Background: the hook lever of a telephone swings 14 degrees each time the receiver is lifted or hung up. This part is its axle.

Requirements:
- The lever is 3 mm thick with a 3 mm hole. It runs in the 3.4 mm slot of a brass bracket 8 mm wide, whose cheeks have 3 mm holes in line.
- A receiver slammed down loads the axle with up to 490 N at the lever.
- It goes in from one side, can't work its way out, and comes out again for service without hammering.
- Beside the bracket, the telephone's column is 5.9 mm from the axle's centre.
- The near end is seen by the user.
- 800 a year.

The holes are 3 mm, so the shank is 2.92 mm and turns freely. The cheeks' centres are 5.7 mm apart and the lever spreads its load over 3 mm, so 490 N bends the pin with 245 x (2.85 - 0.75) = 515 Nmm, or about 210 MPa. Free-cutting steel carries that with room; it is turned from bar and nickel-plated.

The visible end has a low domed head, 4 mm across and 1.2 mm high. At the other end a groove, 2.3 mm in diameter and 0.65 mm wide, takes a standard 0.6 mm E-clip, which pulls off with pliers. The clip's 3 mm radius clears the column. The groove starts 8.3 mm from the head, so the 8 mm bracket has 0.3 mm of end play and isn't pinched. It also lies outside the loaded length, so its smaller section takes no bending. The tip is tapered to find the holes.

The model, in CadQuery:

```python
"""Pivot pin."""

import math

import cadquery as cq

bracket_w = 8
pivot_r = 1.46
clip_d = 2.3
clip_t = 0.6
clip_at = bracket_w + 0.3
clip_end, pivot_head = clip_at + clip_t + 0.05, (2, 1.2)
pivot_profile = [(0, -clip_end - 1.3), (1.2, -clip_end - 1.3), (pivot_r, -clip_end - 1), (pivot_r, -clip_end), (clip_d / 2, -clip_end), (clip_d / 2, -clip_at), (pivot_r, -clip_at),
                 (pivot_r, 0), (pivot_head[0], 0), (pivot_head[0], 0.3)]

# The domed head: an arc of radius 2.8 from the rim to the axis
dome_r = 2.8
dome_w, dome_h = pivot_head[0], pivot_head[1] - 0.3
chord = math.hypot(dome_w, dome_h)
sagitta = dome_r - math.sqrt(dome_r**2 - (chord / 2) ** 2)
dome_mid = (dome_w / 2 + sagitta * dome_h / chord, 0.3 + dome_h / 2 + sagitta * dome_w / chord)

result = (
    cq.Workplane("XZ")
    .polyline(pivot_profile)
    .threePointArc(dome_mid, (0, pivot_head[1]))
    .close()
    .revolve(360, (0, 0, 0), (0, 1, 0))
)
```
